Two ball bearings on a drone motor's shaft are kept apart by this part, which turns with them.

- Measured from the lower bearing's upper face, the upper bearing's lower face is at 14.5 mm.
- It may touch only the inner rings, which are 10 mm inside and 12.9 mm outside.
- The shaft is 9.992 mm across, rising to 10.005 mm near the upper bearing. The part must slide on by hand.
- The fixed housing round it has a bore of 16.5 mm.
- An M4 screw, tightened to 1.5 N m, clamps rings and spacer together with about 1.9 kN.
- Speed up to 6,465 rpm; damp air.
- 6,000 a year.

Length and squareness matter here, since any error tilts or shifts the inner rings. A plain tube, turned from 303 stainless bar, parted off and faced to 14.5 mm, gives both cheaply. The steel cuts well and doesn't rust in damp air.

The outside is 12.5 mm, 0.2 mm a side inside the ring's edge, so it can't rub on a seal or an outer ring. It clears the housing by 2 mm.

The bore is reamed to 10.05 mm. That leaves 0.045 mm over the shaft's thickest part, enough to slide on and still stay nearly central.

The end face has π/4 × (12.5² − 10.05²) = 43 mm². Under 1.9 kN that is 44 MPa, far below the steel's yield of some 240 MPa, so the clamping stays elastic.

CAD program (CadQuery, mm):

```python
"""Bearing spacer. The shaft's screw clamps it between the two inner rings."""

import cadquery as cq

DECK_Z = 9.5
SHAFT_D = 10
BEARING_W = 5
BASE_H = 29.5
LOWER_SEAT = 10
BEARING_SPACER = (SHAFT_D + 0.05, 12.5)  # bore, outside
BEARING_ZS = (DECK_Z + LOWER_SEAT - BEARING_W, DECK_Z + BASE_H - BEARING_W)
BEARING_SPACER_L = BEARING_ZS[1] - BEARING_ZS[0] - BEARING_W


def make_ring(bore, outside, height):
    """A washer, spacer, sleeve or bearing ring, standing on z = 0."""
    return cq.Workplane("XY").circle(outside / 2).circle(bore / 2).extrude(height)


result = make_ring(*BEARING_SPACER, BEARING_SPACER_L)
```
